- Job: a shear web between the two hub plates of a cargo drone. It spreads the sling load into both plates.
- Datum: the middle of the truss, halfway between the plates. Their inner faces are 80 mm apart.
- M6 screws enter square to the plates and reach 12 mm in. Upper plate: at 0, ±81 and ±248 mm along the truss. Lower plate: at 0 and ±248 mm.
- At ±162 mm an M8 load bolt runs from plate to plate. A second truss, 12 mm thick, crosses there and needs the upper 40 mm of the height.
- Load: 550 N at each M8 bolt in a full-thrust climb.
- Wiring has to pass through the web.
- Sheltered from rain, but damp.
- 120 a year.

A solid web of this size in 12 mm plate would weigh about 1.4 kg and block the wiring, so I mill a zigzag of bars from 7075 plate.

The bars are 3.5 × 12 mm. At a load bolt, two of them share 550 N at about 45°, which gives 390 N each and 9 MPa on 42 mm². They could be thinner for strength, but they also have to survive milling and handling.

Each screw gets a foot 14 mm wide with an M6 thread. At 0 and ±248 mm the feet are 19 mm deep and the thread 14 mm. At ±81 mm the foot is 12 mm deep and the thread runs right through, which is as far as the screw reaches. At the load bolts the foot grows into a post 40 mm high with a 9 mm hole. It fills the lower half of the gap and leaves the upper half to the crossing truss, so the two stack into one column round the bolt.

Inside corners have a 3.2 mm radius, which a 6 mm cutter can follow.

CAD program (CadQuery, mm):

```python
"""Cross truss, drawn lying on its side: x runs along it from its middle, y points to the upper plate, and z is its thickness."""

import cadquery as cq
from math import atan2, cos, degrees, hypot, radians, sin

JOINT_R = 435
ARM_ANGLES = [22.5 + 45 * k for k in range(8)]
CLEAR = {3: 3.4, 4: 4.5, 5: 5.5, 6: 6.6, 8: 9, 12: 12.5, 16: 16.2}  # ISO 273 clearance holes; panel holes from 12
HUB_HALF = 40
TRUSS_W = 12
TRUSS_BAR = 3.5
TRUSS_FOOT = 14
TRUSS_THREAD = 14
FOOT_DEPTH = 12
STEEP_FOOT_DEPTH = 19
CROSS_TRUSS_END = 248
BLOCK_BOLTS = [(x, y) for x in (-135, -92, -49) for y in (-33.5, 33.5)]
RELIEF_R = 3.2


def polar(r, angle):
    return r * cos(radians(angle)), r * sin(radians(angle))


def inside_corners(body):
    """The upright edges of a straight-sided piece at which a mill leaves its radius."""
    solid = body.solids().val()

    def is_inside_corner(edge):
        around = [edge.Center() + cq.Vector(dx, dy, 0) for dx in (-0.1, 0.1) for dy in (-0.1, 0.1)]
        return sum(solid.isInside(point) for point in around) > 1

    return body.edges("|Z").filter(is_inside_corner)


def round_hub(points, angles=ARM_ANGLES):
    """Points of one arm's frame, repeated round the hub."""
    return [polar(hypot(x, y), a + degrees(atan2(y, x))) for a in angles for x, y in points]


TRUSS_X = round_hub([(JOINT_R + BLOCK_BOLTS[2][0], BLOCK_BOLTS[2][1])], ARM_ANGLES[1:2])[0][0]  # the load bolts' distance from the middle of the truss
CROSS_NODES = [(0, 1), (0, -1), (TRUSS_X / 2, 1), (TRUSS_X, -1), (CROSS_TRUSS_END, 1), (CROSS_TRUSS_END, -1)]


def both_ways(along):
    return sorted({-along, along})


def truss_body(nodes, crossing):
    """Bars from node to node, a foot at each node, and a post of half the height where the other truss crosses."""
    def foot_depth(along):
        steep = sum(abs(along - other) < HUB_HALF for other, _ in nodes) > 1
        return HUB_HALF if along == crossing else STEEP_FOOT_DEPTH if steep else FOOT_DEPTH

    half = cq.Workplane("XY")
    for along, plate in nodes:
        depth = foot_depth(along)
        half = (
            half.moveTo(along, plate * (HUB_HALF - depth / 2))
            .rect(TRUSS_FOOT, depth)
            .extrude(TRUSS_W / 2, both=True)
        )
    for bar in zip(nodes, nodes[1:]):
        (x1, plate1), (x2, plate2) = bar
        dx, dy = x2 - x1, (plate2 - plate1) * HUB_HALF
        half = (
            half.moveTo((x1 + x2) / 2, 0)
            .slot2D(hypot(dx, dy) + TRUSS_BAR, TRUSS_BAR, degrees(atan2(dy, dx)))
            .extrude(TRUSS_W / 2, both=True)
        )
        for (along, plate), (other, _) in (bar, bar[::-1]):
            if along not in (other, crossing):
                depth = foot_depth(along)
                inner = plate * (HUB_HALF - depth)
                web = [
                    (along, plate * HUB_HALF),
                    (along, inner),
                    (along + (other - along) * depth / (2 * HUB_HALF), inner),
                ]
                half = half.polyline(web).close().extrude(TRUSS_W / 2, both=True)

    half = half.intersect(cq.Workplane("XY").box(4 * nodes[-1][0], 2 * HUB_HALF, TRUSS_W))
    return inside_corners(half.mirror("YZ", union=True)).fillet(RELIEF_R)


def truss_holes(nodes, crossing):
    """Place, plate, diameter and depth: a load bolt's hole at each crossing, and a thread in every other foot."""
    return [(x, plate, *((CLEAR[8], HUB_HALF) if along == crossing else (6, TRUSS_THREAD))) for along, plate in nodes for x in both_ways(along)]


nodes = CROSS_NODES
crossing = TRUSS_X

piece = truss_body(nodes, crossing)
for x, plate, d, depth in truss_holes(nodes, crossing):
    face = cq.Plane(origin=(x, plate * HUB_HALF, 0), xDir=(1, 0, 0), normal=(0, plate, 0))
    piece = piece.cut(cq.Workplane(face).circle(d / 2).extrude(-depth))

result = piece
```
